The rear of a robot's elbow is closed by a stiff cast cover, over a motor and its plugs. Seal the joint against dust and splashes. Greasy hands and gear grease will touch the seal. Dimensions are in mm: across from the centre line, up from the elbow's axis.

- Both joint faces are machined flat.
- Cover's rim, outside: 224 wide from 232 up, upright sides to 338, then sloping in to 148 wide at 373, with a ridge at 375 in the middle.
- Cover's hollow: 180 wide from 240 to 344 up, sloping in to 132 wide at 366, with 10 mm corners.
- Four M5 screws at (±101, 246) and (±101, 326), set with threadlocker. Their threads go right through the housing's 12 mm wall, into the motor's room.
- The cover is removed for service and refitted.
- One per robot, 150 robots a year.

Two machined faces and a stiff cover need little give, so a thin sheet is enough: 1 mm of rubber, squeezed to 0.8 mm. Thicker, softer material would let the cover rock on its four screws. NBR withstands the grease.

The gasket has the rim's own outline and the hollow's own window. It therefore uses all of the land, which is 22 mm wide at the sides, where the screws are, and only about 8 mm at top and bottom. Nothing projects outside to be picked at.

The four holes are 5.5 mm. They lie 11 mm from the outer edge, so rubber surrounds each screw and water cannot creep to it between the faces. The gasket does not stop water that runs in under a screw's head and along its thread: the threadlocker shuts that way, and must be renewed each time the cover is refitted. The piece is laser-cut from flat sheet, which holds the narrow strips to size without a die.

The part in OpenSCAD (millimetres):

```openscad
// Elbow cover gasket.

$fn = 96;
eps = 0.01;

RUBBER = 1;
CASE_HALF = 112;
CASE_TOP = 374;
ELBOW_COVER_BOTTOM = 232;

CLEARANCE = 5.5;  // M5
ELBOW_COVER_BOLTS = [for (v = [246, 326], s = [1, -1]) [s * 101, v]];

function unit(v) = v / norm(v);
function xy(p) = [p[0], p[1]];

// The points of a convex corner [u, v, radius], counterclockwise.
function rounded(before, corner, after) =
    let (p = xy(corner), r = corner[2])
    r == 0 ? [p] :
    let (
        a = unit(xy(before) - p),
        b = unit(xy(after) - p),
        half = acos(a * b) / 2,
        centre = p + unit(a + b) * r / sin(half),
        first = p + a * r / tan(half) - centre,
        start = atan2(first[1], first[0]),
        sweep = 180 - 2 * half,
        steps = ceil($fn * sweep / 360)
    )
    [for (i = [0 : steps]) centre + r * [cos(start + sweep * i / steps), sin(start + sweep * i / steps)]];

// The face inside the corners [u, v, radius].
module outline(corners) {
    n = len(corners);
    polygon([for (i = [0 : n - 1])
        each rounded(corners[(i + n - 1) % n], corners[i], corners[(i + 1) % n])]);
}

// The elbow's box, seen from the front, from the height bottom up.
module case_section(bottom) {
    outline([
        [-CASE_HALF, bottom, 6],
        [CASE_HALF, bottom, 6],
        [CASE_HALF, CASE_TOP - 36, 10],
        [CASE_HALF - 38, CASE_TOP - 1, 10],
        [0, CASE_TOP + 1, 0],
        [38 - CASE_HALF, CASE_TOP - 1, 10],
        [-CASE_HALF, CASE_TOP - 36, 10]
    ]);
}

module screw_holes(spots) {
    for (p = spots)
        translate(p) circle(d = CLEARANCE);
}

module elbow_cover_hollow() {
    outline([
        [-90, 240, 10], [90, 240, 10], [90, 344, 10],
        [66, 366, 10], [-66, 366, 10], [-90, 344, 10]
    ]);
}

difference() {
    linear_extrude(height = RUBBER)
        case_section(ELBOW_COVER_BOTTOM);
    translate([0, 0, -eps])
        linear_extrude(height = RUBBER + 2 * eps) {
            elbow_cover_hollow();
            screw_holes(ELBOW_COVER_BOLTS);
        }
}
```
